Design the piece that holds one gearmotor upright between the two decks of a small robot car.

- Datum: the middle of the piece, halfway between the decks.
- Decks: 1.5 mm aluminium, 24.0 mm apart on posts. Each has two slots, 1.6 × 5.2 mm, in line and 9.74 mm between centres.
- Nothing may stand proud of the decks' outer faces.
- Gearbox: flat face, 22.5 mm high, with two M3 through-holes at 8.75 mm above and below the datum.
- A post, 5.3 mm over its corners, stands 14.5 mm to the rear.
- Load: 17 N up at the wheel, 28.4 mm outboard and 20.5 mm to the rear; a stalled wheel adds 76 N mm of twist about the vertical.
- The wheel must not wobble or toe. Motor vibration is constant.
- Indoor use; 40,000 a year.

Both decks can hold this piece, so it needs no bends. It is a flat plate, pierced and blanked from 1.5 mm 5052-H32, tumbled and anodised.

It is 15 mm wide, with two tabs at each end. The slots measure 14.94 mm over their outer ends and the tab roots 15.0 mm, so the tabs wedge and take up the play along the slots. Each tab edge tapers by 0.3 mm to let it start. The tips end flush, at 27 mm overall.

The shoulders are 24.1 mm apart, 0.1 mm more than the posts. Drawing the decks down therefore pinches the plate, and friction helps against the twist. It has to: across the 1.5 mm sheet the slots leave 0.1 mm, and if the grip of tabs and shoulders slips, the wheel toes by 0.05 / 7.5, or 0.4°, each way. Stall a wheel on the first car to see whether it holds.

The wheel's moment is 17 × 28.4 = 483 N mm, or 20 N at each deck. Between deck and screw, 3.25 mm apart, that bends the section at the 3.2 mm hole: 65 N mm / 4.4 mm³ = 15 MPa. The rearward offset bends it edgewise, where it is stiff.

The model, in build123d:

```python
"""Motor plate: origin in the middle of its inboard face, x fore and aft, y upright, z toward the gearbox."""

from build123d import *

SHEET = 1.5  # decks and motor plates
DECK_GAP = 24
CUT_R = 0.3  # corners of the punches
HOLE = 3.2  # for M3, ISO 273 fine
PLATE_WIDTH = 15
PLATE_PINCH = 0.1  # its shoulders stand this much taller than the posts, so that the decks spring on them
TAB = 5
TAB_TAPER = 0.3  # on each edge of a tab, from root to tip
TAB_LEAD = 0.2  # the tips' long edges, broken by tumbling
MOUNT_PITCH = 17.5

edge, shoulder, tip = PLATE_WIDTH / 2, (DECK_GAP + PLATE_PINCH) / 2, DECK_GAP / 2 + SHEET
with BuildPart() as plate:
    with BuildSketch() as blank:
        Polygon((0, 0), (edge, 0), (edge, shoulder), (edge - TAB_TAPER, tip), (edge - TAB + TAB_TAPER, tip), (edge - TAB, shoulder), (0, shoulder), align=None)
        fillet(blank.vertices().group_by(Axis.Y)[-1], CUT_R)
        mirror(about=Plane.YZ)
        mirror(about=Plane.XZ)
        with GridLocations(0, MOUNT_PITCH, 1, 2):
            Circle(HOLE / 2, mode=Mode.SUBTRACT)
    extrude(amount=SHEET, dir=(0, 0, 1))
    with BuildSketch(Plane.YZ) as side:  # lead-in across the thickness
        Rectangle(2 * tip, SHEET, align=(Align.CENTER, Align.MIN))
        chamfer(side.vertices(), TAB_LEAD)
    extrude(amount=PLATE_WIDTH, both=True, mode=Mode.INTERSECT)

result = plate.part
```
